Sixteen small guide rollers let a window robot slide along frames, indoors and out, and each turns on one of these pins. Heights count from the glass indoors and from 0.5 mm off it outdoors. The roller spans 2.5 to 8.0. It has a 3.2 mm bore, with a 5.6 mm counterbore 1.3 deep at the glass end. Above it a plastic post ends at 8.3, with a hole that is 2.75 mm wide at its mouth, 2.53 mm at 8.6 and 2.45 mm from 11.3 to 14.2, and ends at 15.5. The pin must keep the roller on and let it spin freely. At worst the robot pushes one roller sideways against a frame with 110 N, at height 5.25. Splashes and detergent reach it. The yearly need is 320,000.

At 320,000 a year a headed pin wastes no bar, and stainless 304 stands the wet. The 5 mm head, 1 mm thick, disappears into the roller's counterbore and stays at least 2.7 mm off the glass.

The shank is 3 mm and the tail 2.5 mm, pressed into the 2.45 mm hole. The step between them meets the post at 8.3: 4.6 mm from head to post for 4.2 mm of roller leaves 0.4 mm of play. The step can't hold that depth alone. Round the 2.75 mm mouth it catches only 1.1 mm² of plastic, which gives way at about 50 N, less than the pressing takes, and a pin 0.4 mm too deep jams its roller. So the press must stop at a set height, with the head's face at 2.7. The tail is 6.2 mm long, and the hole grips it from 9.6 up.

The side push bends the pin most inside the post, where the hole begins to grip: 110 N x 4.35 mm on a 2.5 mm round is about 310 N/mm². Soft 304 yields at some 210 and would bend there, but the cold forming hardens it: squeezing the tail from 3 to 2.5 mm takes 31% off its section and lifts the yield past 500 N/mm². The pins must therefore not be annealed after forming.

The model, in CadQuery:

```python
"""Roller pin."""

import cadquery as cq

POST_Z = 8.3
PIN_HEAD_D, PIN_HEAD_H, PIN_D, PIN_TAIL_D, PIN_Z, PIN_TIP_Z = 5, 1, 3, 2.5, 2.7, 14.5


def turned(*profile):
    """Revolves a profile of (radius, z) about Z."""
    return cq.Workplane("XZ").polyline(profile).close().revolve(360, (0, 0), (0, 1))


def roller_pin_profile():
    head, neck, tail = PIN_HEAD_D / 2, PIN_D / 2, PIN_TAIL_D / 2
    return [
        (0, PIN_Z),
        (head - 0.3, PIN_Z),
        (head, PIN_Z + 0.3),
        (head, PIN_Z + PIN_HEAD_H),
        (neck, PIN_Z + PIN_HEAD_H),
        (neck, POST_Z),
        (tail, POST_Z + 0.15),
        (tail, PIN_TIP_Z - 0.4),
        (tail - 0.3, PIN_TIP_Z),
        (0, PIN_TIP_Z),
    ]


def make_roller_pin():
    return turned(*roller_pin_profile())


result = make_roller_pin()
```
